When a laden site machine leans sideways, a small wheel at the end of a swing-out arm catches it. The wheel runs on an M12 × 70 bolt, threaded up to its head, between two fork plates 8 mm thick and 38 mm apart, and the bolt's axis is 68 mm above the floor. In normal work the wheel must hang 10 to 20 mm clear, so that it doesn't drag. Between the plates nothing else comes within 95 mm of the axis. At the point of tipping it carries 9 kN for a short time and may have to roll a little. Finished floors must not be marked, and grit and water get everywhere. The machine has two, and 60 machines are built a year.

A radius of 55 mm leaves 13 mm under the wheel, inside the range asked for. The wheel's core is PA6: it doesn't rust or leave streaks, and it turns on a bolt without a bearing. That is enough for something that rolls rarely and slowly. But a wheel of PA6 alone would be too hard for finished floors: at 9 kN it would stand on a strip about 7.5 mm long and 27 mm wide, at some 45 MPa, which dents wood and vinyl. So the core is only 90 mm across, and a tyre of non-marking polyurethane of 95 Shore A, 10 mm thick, is cast on it and turned to 110 mm. That brings the pressure down to about 12 MPa, and is still to be tried on the softest floors.

The width is 37 mm, which leaves 0.5 mm to each fork plate and makes the bore as long as the gap allows. That matters, because the whole load passes through the bore: 9,000 / (12.3 × 37) = 20 MPa, acceptable for short loads but not for running under full weight. That holds only on a smooth shank; the crests of a thread would cut into the bore. So the fork's designer is asked to change the bolt to an ISO 4014 M12 × 80: at least 33 mm of the bore then lie on its shank, at 9,000 / (12 × 33) = 23 MPa, which is still acceptable for short loads. The bore is 12.3 mm, loose enough on the bolt to take some swelling and dirt. Both rims have 5 mm chamfers to climb small edges. At 120 a year the core is turned from rod, then roughened and primed so that the tyre holds, and the tyre cast in a simple open mould; an injection mould would not pay. As the tyre is bonded to its core, the model shows both as one solid, and a comment gives the core's size.

CAD program (CadQuery, mm):

```python
"""Stabiliser wheel."""

import cadquery as cq

STAB_FORK = 38

half = STAB_FORK / 2 - 0.5

# a PA6 core, 90 across, and the polyurethane tyre of 95 Shore A that is cast on it, as one solid
wheel = (
    cq.Workplane("XY")
    .cylinder(2 * half, 55)
    .faces("|Z")
    .edges()
    .chamfer(5)
    .faces(">Z")
    .workplane(origin=(0, 0, 0))
    .hole(2 * 6.15)
)

result = wheel
```
